The driving disc of an electromagnetic mower clutch turns with the crankshaft at up to 3,600 rpm, carries the coil's flux and takes 80 N m by friction on one face. Heights are from the clutch's engine-side end. It sits on a hub with a 39.06 mm seat above a shoulder at height 39.3. Round it stands a steel shell, bored to 121.6 mm from height 23 to 37.7 and flaring above that to its end at 38.5, from which the flux must cross. Inside the shell the coil's cover reaches radius 56.8 and height 38.3, and a pole ring ends at 38.8. The armature, a ring of 50 mm bore and 131 mm outside, rests at height 43 and moves 0.5 mm to meet this part. It has 3.5 mm wide slot rows at radii 36.6 and 48.1. Expect grass dust and damp, and 60,000 pieces a year.

Flux has to come in at the rim and leave at the hub, and must not take the short way through the disc. I draw a shallow cup from 3.42 mm DC01, which conducts flux well, then turn face, rim and bore true and blacken it.

The rim is 121 mm across, 0.3 mm from the shell, and 18 mm deep, so 13 mm of it faces the shell's bore below the flare. Inside it clears the coil's cover by 0.5 mm.

Three rows of slots, at radii 30.8, 42.4 and 53.8, alternate with the armature's rows. The flux must weave across the face six times, and each crossing pulls. The slots are 3.5 mm wide, about the sheet's thickness, which a punch can bear. Four bridges hold each row; the inner ones, 5 mm wide in the 3.2 mm web, see 80 / 0.0308 / 4 / 16 = 41 MPa in shear.

The 39 mm bore is a press fit, with eight notches into which the hub is staked.

The part in CadQuery (millimetres):

```python
"""Rotor."""

from math import cos, degrees, radians, sin
import cadquery as cq

SLIP = 0.1
PLATE = 3.42  # 10 gauge sheet
SHELL_BORE_R = 60.8
RADIAL_GAP = 0.3
ROTOR_Z = 42.5
ROTOR_WEB, ROTOR_SKIRT, ROTOR_CORNER = 3.2, 18, 4.9
ROTOR_R = SHELL_BORE_R - RADIAL_GAP
ROTOR_DRAWN_R = ROTOR_R + 0.2
SLOT_W, ROTOR_SLOTS = 3.5, 4
ROTOR_ROWS = [(30.8, 0, 5), (42.4, 45, 4), (53.8, 0, 3.5)]  # radius, first bridge, its width; with the armature's rows they make six poles
HUB_SEAT = 39
HUB_STAKES = 8
NOTCH_W = 3.5
NOTCH_H = 1.8
WEB_Z = ROTOR_Z - ROTOR_WEB


def rotor_form():
    """The bent sheet, turned about Z."""
    bore, wall, rim = HUB_SEAT / 2 - 1, ROTOR_DRAWN_R - PLATE, ROTOR_Z - ROTOR_SKIRT
    bend = ROTOR_CORNER - PLATE
    return (
        cq.Workplane("XZ")
        .moveTo(bore, WEB_Z)
        .lineTo(wall - bend, WEB_Z)
        .tangentArcPoint((bend, -bend))
        .lineTo(wall, rim)
        .lineTo(ROTOR_DRAWN_R, rim)
        .lineTo(ROTOR_DRAWN_R, WEB_Z - bend)
        .tangentArcPoint((-ROTOR_CORNER, ROTOR_CORNER))
        .lineTo(bore, WEB_Z + PLATE)
        .close()
        .revolve(360, (0, 0, 0), (0, 1, 0))
    )


def polar(r, angle):
    return r * cos(radians(angle)), r * sin(radians(angle))


def slot_row(count, r, bridge_at, bridge):
    """Evenly spaced arc slots that steer the flux."""
    pitch, between = 360 / count, degrees((bridge + SLOT_W) / r)
    inner, outer = r - SLOT_W / 2, r + SLOT_W / 2
    row = cq.Workplane("XY")
    for i in range(count):
        start = bridge_at + i * pitch + between / 2
        end = start + pitch - between
        middle = (start + end) / 2
        row = (
            row.moveTo(*polar(inner, start))
            .threePointArc(polar(inner, middle), polar(inner, end))
            .tangentArcPoint(polar(outer, end), relative=False)
            .threePointArc(polar(outer, middle), polar(outer, start))
            .tangentArcPoint(polar(inner, start), relative=False)
            .close()
        )
    return row.extrude(ROTOR_Z)


def rotor_bore(d):
    notches = (
        cq.Workplane("XY")
        .polarArray(HUB_SEAT / 2 - NOTCH_H, 0, 360, HUB_STAKES)
        .rect(4 * NOTCH_H, NOTCH_W + SLIP)
        .extrude(ROTOR_Z)
        .edges("|Z")
        .fillet(0.2)
    )
    return cq.Workplane("XY").circle(d / 2).extrude(ROTOR_Z).union(notches)


rotor = (
    rotor_form()
    .intersect(cq.Workplane("XY").circle(ROTOR_R).extrude(ROTOR_Z))
    .cut(rotor_bore(HUB_SEAT))
)
for row in ROTOR_ROWS:
    rotor = rotor.cut(slot_row(ROTOR_SLOTS, *row))

result = rotor
```
